- This piece joins a front leg of a forklift's overhead guard to the frame, one on each side.
- Datum: the centre of the wheel arch's curve, seen from the side. The arch's upper face has a radius of 290 mm, and the piece stands on it.
- The leg ends in a flat foot, 12 thick, held by two M12 screws: one 185 behind the datum and 326 above it, the other 195 behind and 376 above. The screws go in from outside, and nothing can be held behind them.
- The leg's middle lies 32 outside the foot's inner face.
- Worst load: a dropped pallet's 15.2 kN, straight down on one leg.
- The toe board passes 450 above the datum.
- Needed: 400 a year.

With no access behind, the screws need threads in the ear itself. A 15 mm S355 plate gives the 25 mm screws 13 mm of thread, more than their diameter.

The leg stands outboard, so its load also bends the plate: 15.2 kN x 39.5 mm = 600 N m. Across the lower hole 103 mm of width is left, and the stress is about 155 MPa in bending and 10 direct. That is under half of yield. The impact test on the whole guard is still to be done.

The plate runs from 110 to 225 mm behind the datum, which leaves 30 mm or more behind the screws. Its lower edge follows the arch, so one weld seats it along its whole length. Laser cutting gives that curve at no extra cost; the two holes are then drilled and tapped.

The part in build123d (millimetres):

```python
"""Guard ear, seen from the side: x points forward and y up. The datum, the centre of the arch's curve, is at (0, 226)."""

import math
from build123d import *

CUT = Mode.SUBTRACT


def sin(angle):
    return math.sin(math.radians(angle))


def tan(angle):
    return math.tan(math.radians(angle))


def track(corners, closed=False):
    """Lines and tangent arcs through corners (u, v) or (u, v, radius)."""
    points, nodes = [Vector(c[0], c[1]) for c in corners], []
    for k, corner in enumerate(corners):
        here = points[k]
        if len(corner) < 3 or not corner[2]:
            nodes.append((here, None, here))
            continue
        back, on = (points[k - 1] - here).normalized(), (points[(k + 1) % len(points)] - here).normalized()
        half = back.get_angle(on) / 2
        reach = corner[2] / tan(half)
        nodes.append((here + back * reach, here + (back + on).normalized() * corner[2] * (1 / sin(half) - 1), here + on * reach))
    edges = []
    for k, (start, middle, end) in enumerate(nodes):
        if middle is not None:
            edges.append(Edge.make_three_point_arc(start, middle, end))
        following = nodes[(k + 1) % len(nodes)][0]
        if (closed or k + 1 < len(nodes)) and (following - end).length > 1e-4:
            edges.append(Edge.make_line(end, following))
    return edges


def outline(corners, on=Plane.XY):
    """A sketch from corners (u, v) or (u, v, radius), facing the way its plane does."""
    face = Face(Wire(track(corners, closed=True)))
    return on * (face if face.normal_at().Z > 0 else -face)


def holes(diameter, places, depth=None, on=Plane.XY):
    """Holes at (u, v) of a plane: through all, or that deep under the plane."""
    with Locations(*[(on * Pos(u, v)) for u, v in places]):
        Cylinder(diameter / 2, depth or 4000, align=(Align.CENTER, Align.CENTER, Align.MAX if depth else Align.CENTER), mode=CUT)


def window(corners, on=Plane.XY):
    extrude(outline(corners, on), 2000, both=True, mode=CUT)


BULKHEAD_T = 15
FENDER_R = 290
FENDER_TOP = 516
FENDER_NOSE = 114
FENDER = [(FENDER_NOSE, FENDER_TOP), (-FENDER_R * tan(46), FENDER_TOP, FENDER_R), (-288.4, 176, 12), (-350, 121)]
WHEEL_HOUSE = [*FENDER[:2], FENDER[2][:2], (FENDER[2][0], 100), (FENDER_NOSE, 100)]
FRONT_FOOT_HOLES = [(-185, 552), (-195, 602)]

with BuildPart() as ear:
    extrude(outline([(-225, 380), (-110, 380), (-110, 570, 10), (-160, 626, 10), (-225, 626, 10)]), BULKHEAD_T)
    window(WHEEL_HOUSE)
    holes(12, FRONT_FOOT_HOLES)

result = ear.part
```
